- The upright bar that carries a cutting torch below its powered lifter.
- Datum: the underside of the lifter's foot.
- Above: a slide whose underside travels from 27 to 233 up. It has a 16 bore, 16 deep, and an M8 screw from above that ends level with the slide's underside.
- Through the foot: a 31 hole.
- Below: the torch arm's split clamp, 20 high with a 30.02 bore, grips the bar's lower end. The arm's top must stay at least 25 below the foot.
- Load: 10 kg, 126 to the side of the bar. A knock on the plasma torch, 242 below the bar's lower end, adds up to 25 N sideways before its holder gives way. The flame torch's nozzle is 222 below that end, and its holder doesn't give way.
- Sparks and dust. Two to a machine, 60 machines a year.

Length comes first. At the top of travel the slide is 233 up, and the clamp needs 20 plus 25 below the foot, so 278 is the least; I take 290.

The clamp and the foot's hole ask for 30 diameter, and bright C45 bar comes to that size, so only its ends are machined. Solid steel is stiff enough: 10 kg at 126 is 12.4 N·m, which moves the lower end 12,400 x 290² / (2 x 210,000 x 39,800) = 0.06 mm. That is steady, so it doesn't show in the cut.

The upper end has a 16 spigot, 15 long, to centre it, and an M8 thread 18 deep that takes 15 of the screw. The shoulder round the spigot carries the moment. With the plasma torch's knock of 25 N x 532 added, it stays closed with 5.3 kN of pull, well within an M8 screw. Nothing limits a knock on the flame torch. With the screw tightened to 15 kN, the shoulder there stays closed up to about 115 N at the nozzle, 512 below it; after a harder knock, renew the screw and check that the bar is straight before cutting on.

Blackening protects the bar without adding thickness in the clamp.

The part in CadQuery (millimetres):

```python
"""Ram. z = 0 is the bar's lower end and z points up; the underside of the lifter's foot lies 57 to 263 above it."""

import cadquery as cq

RAM_D, RAM_L, RAM_SPIGOT, RAM_SPIGOT_L = 30, 290, 16, 15

r, spigot, top = RAM_D / 2, RAM_SPIGOT / 2 - 0.015, RAM_L + RAM_SPIGOT_L
ram = (
    cq.Workplane("XZ")
    .polyline([(0, 0), (r - 1, 0), (r, 1), (r, RAM_L), (spigot, RAM_L), (spigot, top - 1), (spigot - 1, top), (0, top)])
    .close()
    .revolve(360, (0, 0), (0, 1))
    .cut(cq.Workplane("XY", origin=(0, 0, top)).circle(8 / 2).extrude(-18))
)

result = ram
```
